A floor jack keeps its saddle level with two links, one each side, and I need the pin that joins them to the saddle's seat. All widths are from the centre plane.

The aluminium seat has a 22 mm bore and ends at ±52.5 mm. It is hollow in the middle, so the bore runs only through two walls, each 18 mm thick. It swings 76 degrees on the pin at every lift. The links are 10 mm steel flats with inner faces at ±66.5 mm and 18 mm holes; you may shape the outer mouths of those holes. The frame's plates stand at ±78 mm, only 1.5 mm outside the links, so nothing can stick out there.

When the car rests on the saddle's edge, each link pushes on the pin with 25 kN. The links mustn't work loose or buckle sideways, so the pin should hold them stiffly. 3,000 a year.

With 1.5 mm beside the links there is no room for a nut or a ring, so the ends are riveted flush into countersinks that open from 18 to 21 mm. That also fixes the links rigidly to the pin.

Riveting needs soft steel, and the middle needs hard. Each link's centre is 28 mm outside the middle of the seat's wall: 25 kN × 28 mm on a 22 mm pin is about 670 MPa. I use 23MnB4, a cold-heading steel, bought annealed. The journal is induction hardened to about 38 HRC, a tensile strength near 1,200 MPa, and ground to 21.94 mm, which also gives the seat a smooth face to turn on. The ends stay soft. They see only 25 kN × 5 mm, about 220 MPa on 18 mm.

The shoulders at ±66.5 mm set the links' distance. The ends are turned 0.04 mm over the holes, so the links sit tight before the heads are formed.

CAD program (OpenSCAD, mm):

```openscad
// Link pin, drawn as riveted; until then its ends are plain, 18.04 mm thick, and stand 0.3 mm proud of the links. Its journal is hardened; its soft ends are riveted flush into both levelling links, which makes one stiff frame of them.

$fn = 96;

LINK_Y = 66.5;
LINK_T = 10;
LINK_PIN_D = 22;
RIVET_D = 18;
RIVET_HEAD = 21;
PLAY = 0.06;

// The section of a turned piece, from [diameter, z] along its outside.
module half_section(outside) {
    points = [for (p = outside) [p[0] / 2, p[1]]];
    polygon(concat(
        [[0, outside[0][1]]],
        points,
        [[0, outside[len(outside) - 1][1]]]
    ));
}

function two_ended(end) =
    concat([for (i = [len(end) - 1 : -1 : 0]) [end[i][0], -end[i][1]]], end);

LINK_OUT = LINK_Y + LINK_T;
LINK_PIN = [
    [LINK_PIN_D - PLAY, LINK_Y - 0.5],
    [LINK_PIN_D - 1, LINK_Y],
    [RIVET_D + 0.04, LINK_Y],
    [RIVET_D + 0.04, LINK_OUT - (RIVET_HEAD - RIVET_D) / 2]
];

rotate_extrude()
    half_section(two_ended(concat(LINK_PIN, [[RIVET_HEAD, LINK_OUT]])));
```
